This is the fixed half of a regulator's shut-off: a poppet closes against it from below.

- Datum: a ledge in the regulator's body, at the bottom of a 15.05 mm pocket. The well below the ledge opens at 12.2 mm.
- A steel retainer screws down to a dead stop with its flat face 2.42 mm above the ledge. Its bore is 9 mm.
- The poppet has a 45° cone from 10 to 4 mm in diameter. When shut, the cone's 8 mm circle is level with the ledge.
- At 0.6 mm of lift at least 10 mm² must be open.
- Spring and supply press the poppet upward with up to 151 N.
- No gas may pass round the outside of the part.
- Gas: argon, helium, nitrogen or oxygen at 20.7 bar, −10 to 71 °C. No rubber.
- Quantity: 1,200 a year.

Helium has to be stopped by a dry steel cone, so the seat must give a little. PCTFE does, and it suits oxygen. The ring is turned from rod, with the sealing edge faced and reamed in one chucking so that it is round and square.

The bore is 8 mm. At 0.6 mm lift that opens π × 7.7 × 0.42 = 10 mm²; a 7 mm bore would open only 8.9 mm². Its lower edge stays sharp, so the cone touches along a line.

The ring is 2.5 mm thick in a 2.42 mm gap. The retainer's stop therefore squeezes it by 0.08 mm, or 3%, which seals both faces whatever the tightening torque. The retainer also backs the ring to within 0.5 mm of its bore against the poppet's push.

The outside is 15 mm. Warming to 71 °C takes up about 0.04 mm of the 0.05 mm play in the pocket.

CAD program (CadQuery, mm):

```python
"""Regulator seat."""

import cadquery as cq

SEAT = 15
SEAT_BORE = 8
SEAT_THICK = 2.5
SEAT_EDGE = 0.1

result = (
    cq.Workplane("XY")
    .circle(SEAT / 2)
    .extrude(SEAT_THICK)
    .faces("<Z")
    .edges()
    .chamfer(SEAT_EDGE)
    .cut(cq.Workplane("XY").circle(SEAT_BORE / 2).extrude(SEAT_THICK))
)
```
